- Covers the access opening of a motor bay in a robot's forearm.
- Opening: 62 mm wide, 36 high, in the middle of a flat strip milled 3 mm deep into the cast wall. The strip is 87 mm wide and open above and below. All positions count from the opening's middle.
- M4 threads at (±36, ±25).
- A 1 mm rubber gasket lies between, to be squeezed to 0.8.
- The fork's two beams stand 52 mm to each side; the wall ends 38 mm below the middle.
- Spatter strikes this side. Fitters take the part off to reach screws and cables.
- Carries nothing.
- 300 a year.

Spatter decides against plastic: hot drops would mark or pierce it. The lid is 3 mm S235, which also stays flat enough to press the gasket evenly between four screws.

It measures 84 × 62 mm. That overlaps the opening by 11 mm at the sides and 13 above and below, room for a broad gasket and for the screws outside the opening. At each side 1.5 mm remain to the step of the milled strip, and 10 to the beam, so it lifts straight off.

The corners are rounded to 4 mm and the holes are 4.5 mm. There is no bend and no thread, so the laser finishes the shape. The edges are tumbled because the lid is handled, then it is powder-coated.

CAD program (FreeCAD, mm):

```python
"""Bay lid."""

import FreeCAD as App
import Part
from FreeCAD import Vector


def four(u, v):
    return [(a * u, b * v) for a, b in ((1, 1), (-1, 1), (-1, -1), (1, -1))]


THIN = 3
CAP_SCREWS = {4: (0.7, 7, 3, 4.5)}  # pitch, head, key, clearance hole
LID = (42, 31)
LID_SCREWS = (36, 25)


def loose(spots, size, thickness):
    d = CAP_SCREWS[size][3]
    return [Part.makeCylinder(d / 2, thickness + 2, Vector(u, v, -1)) for u, v in spots]


def bay_lid_blank(thickness):
    """What the laser cuts."""
    half_u, half_v = LID
    plate = Part.makeBox(2 * half_u, 2 * half_v, thickness, Vector(-half_u, -half_v, 0))
    corners = [e for e in plate.Edges if abs(e.BoundBox.ZLength - thickness) < 1e-3]
    plate = plate.makeFillet(4, corners)
    return plate.cut(loose(four(*LID_SCREWS), 4, thickness))


thickness = THIN

result = bay_lid_blank(thickness)
Part.show(result)
```
